This is the top cover of a floor-standing home battery, and the surface that people see and touch most. Datum: the middle of the housing in plan, front toward -y; sizes in mm.

- It lies inside the housing's rim, flush with its upper edge. The rim measures 607 × 237 inside, with front corners cut by 35.1 at 45° and rear corners of 8.5 radius.
- It is pressed onto a foam seal by sixteen M4 countersunk screws (ISO 10642). Their nuts are at (±53, -108), (±158, -108), (±264, -108), (±293, -79), (±293, 15), (±288, 108), (±172, 108) and (±57, 108).
- Nothing may stand above the surface.
- The frame below can be set to suit the part's thickness.
- An electrician lifts it off for service; keep it light.
- IP65, sheltered outdoors.
- 10,000 a year.

The flush screws decide the thickness. A 9 mm countersink at 90° runs down to a 5 mm hole in (9 - 5) / 2 = 2 mm. In a 2 mm sheet that would end in a knife edge; 3 mm leaves 1 mm of straight hole under the cone.

At 3 mm, steel would weigh about 3.3 kg. Aluminium 5052 brings the lid to about 1.1 kg and doesn't rust if the coating is scratched at a screw.

The plate measures 606 × 236 mm, which leaves an even 0.5 mm gap to the rim. That is enough to lower it in without rubbing the paint. It is too narrow for fingers, though, so the lid has two M4 threads to lift it by, at (±293, 0), in line with its centre of mass. The electrician turns one of the lid's own screws four turns into each. That is 2.8 mm, so the tip stays inside the plate and the head stands 7 mm up, where fingertips can hold it; each carries half of the lid's 11 N. The threads go right through the plate, but the foam seal runs under them and shuts them. 

The outline is blanked. The holes are drilled and countersunk in a jig, so that all sixteen cones have the same depth. The two lifting holes are drilled to 3.3 mm and tapped. The upper edge is ground to 0.3 mm × 45° for the hands, then the plate is powder-coated with the two threads plugged.

CAD program (CadQuery, mm):

```python
"""Top lid. Lies flush inside the control unit's rim"""

from math import sqrt
import cadquery as cq

WIDTH, DEPTH, BEVEL = 610, 240, 36
WALL = 1.5
EDGE_BREAK = 0.3  # ground at 45 degrees on the housings' cut edges that a hand meets
BACK_R = 10
SCREW_INSET = 12
SCREW_X, SCREW_Y = WIDTH / 2 - SCREW_INSET, DEPTH / 2 - SCREW_INSET
LID_SCREWS = [(s * x, y) for s in (-1, 1) for x, y in (
    (53, -SCREW_Y), (158, -SCREW_Y), (264, -SCREW_Y), (SCREW_X, -79), (SCREW_X, 15), (288, SCREW_Y), (172, SCREW_Y), (57, SCREW_Y))]
TOP_LID, TOP_HOLE, TOP_SINK = 3, 5, 9
LIFT_TAPS, TAP_DRILL = [(-SCREW_X, 0), (SCREW_X, 0)], 3.3  # M4 threads; two of the lid's screws serve as grips


def plan_corners(inset=0):
    """The tower's outline from above, anticlockwise from the rear left corner."""
    x, y, bevel = WIDTH / 2 - inset, DEPTH / 2 - inset, BEVEL - inset * (2 - sqrt(2))
    return [(-x, y), (-x, bevel - y), (bevel - x, -y), (x - bevel, -y), (x, bevel - y), (x, y)]


inset, front_r = WALL + 0.5, 2

result = (
    cq.Workplane("XY")
    .polyline(plan_corners(inset)).close()
    .extrude(TOP_LID)
    .edges("|Z and (not >Y)").fillet(front_r)
    .edges("|Z and >Y").fillet(max(BACK_R - inset, front_r))
    .faces(">Z").edges().chamfer(EDGE_BREAK)
    .faces(">Z").workplane(origin=(0, 0, TOP_LID))
    .pushPoints(LID_SCREWS)
    .cskHole(TOP_HOLE, TOP_SINK, 90)  # ISO 10642 M4
    .pushPoints(LIFT_TAPS)
    .hole(TAP_DRILL)  # over the foam seal, which shuts them
)
```
